Over each of a robot's two doors, one plate carries the door's motor, latch and switches. Datum: cabin's centre; x across, y rearward, mm.
- Hung by M4 at (±158,−96), (±158,−36), between uprights 336 mm apart.
- Motor on top: shaft at (−90,−84) in a 10 mm boss; M3 at x −98 and −65, y −93 and −75. The link pulls with up to 150 N.
- Latch below, M3: (82,−130.5), (102,−110.5).
- Switches below, M3: (125,−106), (125,−98), (−87.7,−51.1), (−87.1,−43.1).
- Hinge pin, 8 mm: (−155,−173). Door stop, M6: (−131.4,−168.8).
- Open from above: link pin (−111,−163), striker screws (112,−160), (126,−160).
- Upper door only: camera bracket, M4 at (±20,−124); M4 nuts for a pin keeper (−155,−153) and two stays, about (±82,−153).
- 2,000 a year, preferably one pattern.

Link, latch and hinge only work together if their places agree, so all of them are holes in one laser-cut sheet. It is 3 mm aluminium 5052-H32 and stays flat: no bend can shift the motor against the hinge.

At 330 mm wide it passes between the uprights with 3 mm on each side. The motor stands on top, with its shaft through an 11 mm hole; latch and switches hang below, next to the door's top edge.

A lobe at the left front reaches out to the hinge pin and the door stop, so the blow of an opening door ends beside the hinge. Behind the link pin the edge steps back to y −141, and it does the same at the striker screws. Both stay within reach of a key from above.

The holes for camera, pin keeper and stays are cut in every plate. They cost seconds of laser time and save a second pattern.

The model, in CadQuery:

```python
"""Drive plate."""

import functools
import math
import cadquery as cq

SIDES = (-1, 1)
FRONT, REAR = -1, 1
CLEAR = {3: 3.4, 4: 4.5, 5: 5.5, 6: 6.6, 8: 9}  # clearance holes, ISO 273 medium
CLINCH_HOLE = {3: 4.2, 4: 5.4, 5: 6.4}  # holes for self-clinching nuts and standoffs
WALL = 3
SEAM_DRAFT = 2.6  # each half shell leans in from the side seam
BOND = 0.1
CABIN_ROWS = [(440, 249, 242, 243, 2.15, 2.6), (520, 235, 227, 237, 2.55, 2.9), (600, 219, 212, 231, 3.5, 3.5), (680, 209, 202, 227, 4.8, 4.1), (760, 207, 198, 225, 5.7, 4.5),
              (840, 209, 197, 225, 5.8, 4.6), (920, 212, 197, 225, 5.8, 4.6), (1000, 214, 198, 225, 5.8, 4.6), (1080, 214, 198, 225, 5.8, 4.6), (1160, 214, 198, 225, 5.8, 4.6)]
BROW_Z = 1026
PANEL_T = 3
ROOF_Z = 1013
DRIVE_SCREWS = [(s * 158, y) for s in SIDES for y in (-96, -36)]
TOP_CAMERA_FEET = [(s * 20, -124) for s in SIDES]
BROW_STAY_X = 82
BROW_STAY_SCREW = 42
PIVOT = (-155, -173)
PIN_D = 8
KEEPER_L = 20
HINGE_HOLE, HINGE_EDGE = PIN_D + 0.2, 7.5
DOOR_STOP_D = 10
DOOR_STOP_R = 24
DOOR_STOP_BEARING = 10
MOTOR_AT = (-90, -84)
CRANK_OPEN = -82
VANE_BEARING = 168
SENSOR_R, SENSOR_SCREWS = 33, (0, 8)
LATCH_AT = (92, -120.5)
LATCH_SCREWS = (20, 20)
DOOR_SWITCH_AT = (125, -106)
DOOR_MOTOR_BOX_L = 46  # gearbox length
DOOR_MOTOR_END = 14.5  # from the shaft to the gearbox's far end
DOOR_MOTOR_BOSS = 10  # diameter of the bush round the shaft
DOOR_MOTOR_HX = 33  # fixing holes, along the gearbox
DOOR_MOTOR_HY = 18  # fixing holes, across


def tan(degrees):
    return math.tan(math.radians(degrees))


def plan(row, inset=0):
    """One level section of the skin, moved inward by inset."""
    level, half, front, rear, front_full, rear_full = row
    halves = []
    for side, length, full in ((FRONT, front, front_full), (REAR, rear, rear_full)):
        def point(turn):
            c, s = math.cos(turn), abs(math.sin(turn))
            reach = (abs(c) ** full + s ** full) ** (-1 / full)
            return cq.Vector((half - length * reach * s * tan(SEAM_DRAFT)) * reach * c, side * length * reach * s, level)
        points = []
        for k in range(33):
            turn = k * math.pi / 32
            along = (point(turn + 0.001) - point(turn - 0.001)).normalized() if 0 < k < 32 else cq.Vector(0, side * math.cos(turn), 0)
            points.append(point(turn) - cq.Vector(along.y, -along.x, 0) * (side * inset))
        halves.append(points)
    return cq.Wire.assembleEdges([cq.Edge.makeSpline(points, parameters=list(range(33))) for points in halves])


def on_skin(body, origin, direction):
    """Where a ray from inside leaves a body: a plane there, with its z pointing out."""
    start, heading = cq.Vector(*origin), cq.Vector(*direction)
    inside = cq.Edge.makeLine(start, start + heading * 1000).intersect(body)
    exit_point = max(inside.Vertices(), key=lambda v: v.Center().dot(heading))
    face = min(body.Faces(), key=lambda f: f.distance(exit_point))
    normal = face.normalAt(exit_point.Center())
    if normal.dot(heading) < 0:
        normal = normal * -1
    return cq.Plane(exit_point.Center(), cq.Vector(0, 0, 1).cross(normal), normal)


@functools.cache
def cabin_body(inset=0):
    return cq.Solid.makeLoft([plan(row, inset) for row in CABIN_ROWS])


def grid(x, y, across, along):
    return [(x + i * across / 2, y + j * along / 2) for i in SIDES for j in SIDES]


def polar(centre, radius, degrees):
    return centre[0] + radius * math.cos(math.radians(degrees)), centre[1] + radius * math.sin(math.radians(degrees))


def door_stop():
    return polar(PIVOT, DOOR_STOP_R, DOOR_STOP_BEARING)


def brow_stay_screws():
    screws = []
    for s in SIDES:
        skin = on_skin(cabin_body(WALL), (s * BROW_STAY_X, -100, BROW_Z - 4), (0, -1, 0))
        seat = skin.origin - skin.zDir * (2 * BOND)
        place = cq.Plane((seat.x, seat.y, ROOF_Z), skin.xDir, (0, 0, 1))
        screw = place.toWorldCoords((0, BROW_STAY_SCREW, 0))
        screws.append((screw.x, screw.y))
    return screws


def keeper_screw():
    return PIVOT[0], PIVOT[1] + KEEPER_L


def door_switch_places():
    """One switch lies over the striker when the door is shut, the other over the crank's vane when it is open."""
    bearing = CRANK_OPEN + VANE_BEARING
    return (DOOR_SWITCH_AT, 90), (polar(MOTOR_AT, SENSOR_R, bearing), bearing)


def sensor_screws():
    return [polar(at, r, bearing) for at, bearing in door_switch_places() for r in SENSOR_SCREWS]


def motor_screws():
    return grid(MOTOR_AT[0] + DOOR_MOTOR_BOX_L / 2 - DOOR_MOTOR_END, MOTOR_AT[1], DOOR_MOTOR_HX, DOOR_MOTOR_HY)


def latch_screws(at=LATCH_AT):
    return grid(*at, *LATCH_SCREWS)[::3]


front, lobe = PIVOT[1] - HINGE_EDGE, PIVOT[0] + DOOR_STOP_R + DOOR_STOP_D
# corners (x, y, radius)
corners = [(-165, front, 10), (lobe, front, 8), (lobe, -141, 8), (-100, -141, 8), (-100, -162, 4), (100, -162, 4), (100, -141, 8), (165, -141, 4), (165, -22, 4), (-165, -22, 4)]
plate = (
    cq.Workplane("XY")
    .polyline([(x, y) for x, y, _ in corners]).close()
    .pushPoints(DRIVE_SCREWS + TOP_CAMERA_FEET).circle(CLEAR[4] / 2)
    .pushPoints([keeper_screw(), *brow_stay_screws()]).circle(CLINCH_HOLE[4] / 2)
    .pushPoints(motor_screws() + sensor_screws() + latch_screws()).circle(CLEAR[3] / 2)
    .pushPoints([MOTOR_AT]).circle((DOOR_MOTOR_BOSS + 1) / 2)
    .pushPoints([PIVOT]).circle(HINGE_HOLE / 2)
    .pushPoints([door_stop()]).circle(CLEAR[6] / 2)
    .extrude(PANEL_T)
)
for x, y, radius in corners:
    plate = plate.edges(cq.selectors.NearestToPointSelector((x, y, PANEL_T / 2))).fillet(radius)

result = plate
```
